Six uprights hold the top plate of a quadcopter above its floor at nose, middle and tail. Design one piece for all six places; 6,000 are needed a year.

- Distance between the plates' facing surfaces: 49 mm.
- An M4 screw enters each end along the axis, by 5 to 5.5 mm, and is undone for service.
- The battery on the top plate presses with 151 N in all; assume one upright may take the whole of it.
- At the tail, a soft antenna mount with 7.8 mm bores is pushed over two of them and must be gripped near both ends.
- At the nose, a wall stands 5.5 mm from the axis.
- Outdoor use in wet grass, touching carbon-fibre plates.

The load is small, so mass and thread life decide. Aluminium 6061-T6 is light and holds an M4 thread that is undone now and then. Black anodising separates it from the carbon in the wet. The piece is round, so it is turned from bar.

It is 49 mm long and 8 mm across at both ends, over 8 mm of length. That fills the soft mount's 7.8 mm bores with 0.2 mm of squeeze and leaves 1.5 mm to the nose wall.

Between the ends it is waisted to 6.5 mm, with 2.5 mm ramps, to save mass. A 3.3 mm tapping hole runs right through, and each end is threaded 10 mm deep, well beyond the screws. The weakest section, where the thread ends in the ramp, keeps π/4 × (6.8² − 4²) = 24 mm², so 151 N on one upright gives 6 MPa. The outer edges are broken by 0.3 mm.

Smooth ends would give no hold on an upright that turns along with its screw. The two 8 mm lengths therefore have a fine straight knurl, 8 mm across its crests, for fingers or pliers: 40 grooves, 0.25 mm deep. They run lengthwise, so the soft mount still slides on, and its bores press into them. They leave 7.5 mm across, more than the 6.8 mm of the weakest section.

The part in FreeCAD (millimetres):

```python
"""Long standoff."""

import FreeCAD as App
import Part
from FreeCAD import Vector

PLATE = 2.5
THIN = 2
ARM = 7
INSIDE = 40
BOTTOM_Z = PLATE  # underside of the floor plate; heights count from under a 2.5 mm skid below it
FLOOR_Z = BOTTOM_Z + PLATE
CLAMP_Z = FLOOR_Z + ARM
DECK_Z = CLAMP_Z + THIN
CEILING_Z = DECK_Z + INSIDE
M3, M4 = 3, 4
PITCH = {M3: 0.5, M4: 0.7}
TAP_DRILL = {d: d - pitch for d, pitch in PITCH.items()}
BAY_HEIGHT = CEILING_Z - FLOOR_Z
STANDOFF_D, WAIST_D, GRIP, WAIST_RAMP = 8, 6.5, 8, 2.5
STANDOFF_THREAD = 10
EDGE_BREAK = 0.3
KNURL, KNURL_DEPTH = 40, 0.25  # grooves round each grip, and their depth
length = BAY_HEIGHT

r, w = STANDOFF_D / 2, WAIST_D / 2
half = [(TAP_DRILL[M4] / 2, STANDOFF_THREAD), (M4 / 2, STANDOFF_THREAD), (M4 / 2, 0), (r - EDGE_BREAK, 0), (r, EDGE_BREAK), (r, GRIP), (w, GRIP + WAIST_RAMP)]
outline = half + [(x, length - z) for x, z in reversed(half)]
profile = Part.Face(Part.makePolygon([Vector(x, 0, z) for x, z in outline + outline[:1]]))
# Turned so that the seam of the revolved faces falls in a groove
profile.rotate(Vector(0, 0, 0), Vector(0, 0, 1), 90 / KNURL)
body = profile.revolve(Vector(0, 0, 0), Vector(0, 0, 1), 360)

# Straight knurl on both grips; the grooves run out on the ramps and pass clear of the waist
diamond = [(r + KNURL_DEPTH, 0), (r, KNURL_DEPTH), (r - KNURL_DEPTH, 0), (r, -KNURL_DEPTH)]
groove = Part.Face(Part.makePolygon([Vector(x, y, 0) for x, y in diamond + diamond[:1]])).extrude(Vector(0, 0, length))
grooves = [groove.rotated(Vector(0, 0, 0), Vector(0, 0, 1), (180 + 360 * i) / KNURL) for i in range(KNURL)]

result = body.cut(grooves)
Part.show(result)
```
